Under the 6 mm aluminium deck plate of a delivery robot for 600 kg, this piece runs lengthwise, 66 mm from the centreline, and passes the load to the frame. Distances are from mid-length, rear positive. Frame members 10 thick cross below at -160 and 160, and posts 32 in diameter stand at -340 and 340. All of them support the deck 20 mm below the plate. The deck's rim limits the length to 487.5 each way.

At each post a hold-down stud hangs from the piece by an M6 screw. At -438 and -386, M8 screws pass up into the column that stands on the deck. Allow for 1.5 kN midway between the frame members. The robots need 600 a year.

The supports fix the height at 20, so I use 20 mm square 6061 bar, sawn to 972 and welded under the plate. That leaves 1.5 to the rim at each end, for what welding pulls out of place.

Between the frame members the span is 320, and 1.5 kN in its middle makes 120 N m. The bar works together with the plate above it. With a strip 119 wide the section modulus is about 3200 mm³, so the stress is 37 MPa, well below the 105 I allow for welded 6061.

The studs' M6 threads are 14 deep, and their drillings stop 3 short of the plate, so the deck's top stays unbroken. They are tapped after welding, since heat would pull them out of place. The column's screws pass through 9 mm holes, which leave 5.5 of metal on each side.

CAD program (CadQuery, mm):

```python
"""Inner rib."""

import cadquery as cq

LENGTH = 985
ENDS = (-1, 1)  # front, then rear
RIB = 20
RIM_WALL = 5
POST_Y = 340
WELD_GAP = 1.5  # room for what welding pulls out of place
STUD_THREAD = 14
COLUMN_Y = -412
PORT_Y = 26
PITCH = {3: 0.5, 4: 0.7, 5: 0.8, 6: 1, 8: 1.25, 10: 1.5}
CLEAR = {3: 3.4, 4: 4.5, 5: 5.5, 6: 6.6, 8: 9, 10: 11}
CORE = {3: 2.5, 4: 3.3, 5: 4.2, 6: 5, 8: 6.8, 10: 8.5}


def tapped(body, points, d, depth, face):
    """Blind threads that go into face, drilled three pitches deeper."""
    return (
        body.faces(face)
        .workplane(origin=(0, 0, 0))
        .pushPoints(points)
        .hole(d, depth)
        .pushPoints(points)
        .hole(CORE[d], depth + 3 * PITCH[d])
    )


RIB_L = LENGTH - 2 * (RIM_WALL + WELD_GAP)

rib = cq.Workplane("XY").box(RIB, RIB_L, RIB, centered=(True, True, False))
rib = tapped(rib, [(0, e * POST_Y) for e in ENDS], 6, STUD_THREAD, "<Z")
rib = (
    rib.faces(">Z")
    .workplane(origin=(0, 0, 0))
    .pushPoints([(0, COLUMN_Y + e * PORT_Y) for e in ENDS])
    .hole(CLEAR[8])
)

result = rib
```
